A cover between a robot trolley's neck and its head, 200 a year.

- Datum: the top face of a steel neck flange, 100 mm across, on the neck's axis.
- Four M6 screws on an 80 mm circle, at 45° to the axes, clamp the head's metal bracket to the flange with this part in between. A cable rises through a 30 mm bore.
- A collar round the neck has a 258 mm opening, 5 mm above the datum.
- The head's lower edge is level, 65 mm up. It reaches 170 mm forward and 137 mm back.
- Disc-shaped ears hang beside it, about 142 mm from the middle at their nearest.
- Load: a knock on the face puts 15 N·m through the clamped joint.
- The outer body's tooling budget is small.

The part is a bowl with a flat floor. Clamping that floor under the bracket saves any fixing of its own. 15 N·m over the 100 mm flange adds only 0.15 MPa to it. ABS does relax under a screw's preload, so the four screws need a check after the first weeks.

It is vacuum-formed upside down from ABS, 3 mm mean wall, then routed and drilled.

The neck is 254 mm across at the floor, which clears the collar by over 1 mm. It then flares to 171 mm forward, to meet the head. The rim stops at 64 mm, 1 mm under the head's edge.

A full circle would hit the ears, so the sides are flattened to 140 mm from the middle. The nape is pulled in to 141 mm. Cheeks and nape lean by 3° and 10°, so the part leaves its block.

The part in CadQuery (millimetres):

```python
"""Chin."""

import math
import cadquery as cq

WALL = 3  # the shells' mean wall
CLEAR = {3: 3.4, 4: 4.5, 5: 5.5, 6: 6.6}  # clearance holes
CHEEK_DRAFT = 3
JAW_Z = 900  # the rim's height above the ground under the trolley, as NECK_LOW is the datum's
NECK_R, NECK_LOW, NECK_TOP, CHIN_R, CHEEK_HALF = 127, 836, 856, 171, 140
NAPE_Y, NAPE_R, NAPE_DRAFT = 141, 194, 10
NECK_BORE, NECK_BOLT_CIRCLE = 30, 80


def sin(degrees):
    return math.sin(math.radians(degrees))


def cos(degrees):
    return math.cos(math.radians(degrees))


def tan(degrees):
    return math.tan(math.radians(degrees))


def circle(radius, angles):
    return [(radius * cos(a), radius * sin(a)) for a in angles]


NECK_BOLTS = circle(NECK_BOLT_CIRCLE / 2, (45, 135, 225, 315))


def section(corners, inset):
    """Half of an outline about the z axis, through corners (r, height, fillet) from the axis outward and down."""
    # the inner side starts beyond the axis, so that the inset brings it onto the axis
    points = [(-inset, 0, corners[0][1]), *[(r, 0, h) for r, h, _ in corners], (-inset, 0, corners[-1][1])]
    outline = cq.Wire.makePolygon([cq.Vector(*p) for p in points], close=True)
    for r, h, radius in corners:
        if radius:
            corner = [v for v in outline.Vertices() if (v.Center() - cq.Vector(r, 0, h)).Length < 0.001]
            outline = outline.fillet2D(radius, corner)
    if inset:
        outline = outline.offset2D(-inset, "intersection")[0]
    return outline


def turned(corners, inset=0):
    return cq.Workplane("XZ").add(section(corners, inset)).toPending().revolve(360, (0, 0), (0, 1))


def chin_body(inset):
    """Upside down, as it is formed: the rim lies at z = 0 and the neck points up."""
    bowl, high = JAW_Z - NECK_TOP, JAW_Z - NECK_LOW
    flare = (CHIN_R - NECK_R - 1.5) / bowl
    body = turned([(NECK_R, high, 5), (NECK_R + 1.5, bowl, 6), (CHIN_R + 15 * flare, -15, 0)], inset)

    # flat cheeks under the ears
    wide = CHEEK_HALF - inset + 20 * tan(CHEEK_DRAFT)
    narrow = wide - 2 * high * tan(CHEEK_DRAFT)
    cheeks = (
        cq.Workplane("XZ")
        .polyline([(-wide, -20), (wide, -20), (narrow, 2 * high - 20), (-narrow, 2 * high - 20)])
        .close()
        .extrude(2 * CHIN_R, both=True)
    )

    # the nape
    nape = NAPE_R - inset / cos(NAPE_DRAFT)
    nape_cone = cq.Solid.makeCone(
        nape + 20 * tan(NAPE_DRAFT),
        nape - 100 * tan(NAPE_DRAFT),
        120,
        pnt=cq.Vector(0, NAPE_R - NAPE_Y, -20),
    )
    return body.intersect(cheeks).intersect(cq.Workplane(obj=nape_cone))


above_rim = cq.Workplane("XY").box(3 * CHIN_R, 3 * CHIN_R, CHIN_R, centered=(True, True, False))

result = (
    chin_body(0)
    .cut(chin_body(WALL))
    .intersect(above_rim)
    .faces(">Z")
    .workplane(origin=(0, 0, JAW_Z - NECK_LOW))
    .hole(NECK_BORE)
    .pushPoints(NECK_BOLTS)
    .hole(CLEAR[6])
)
```
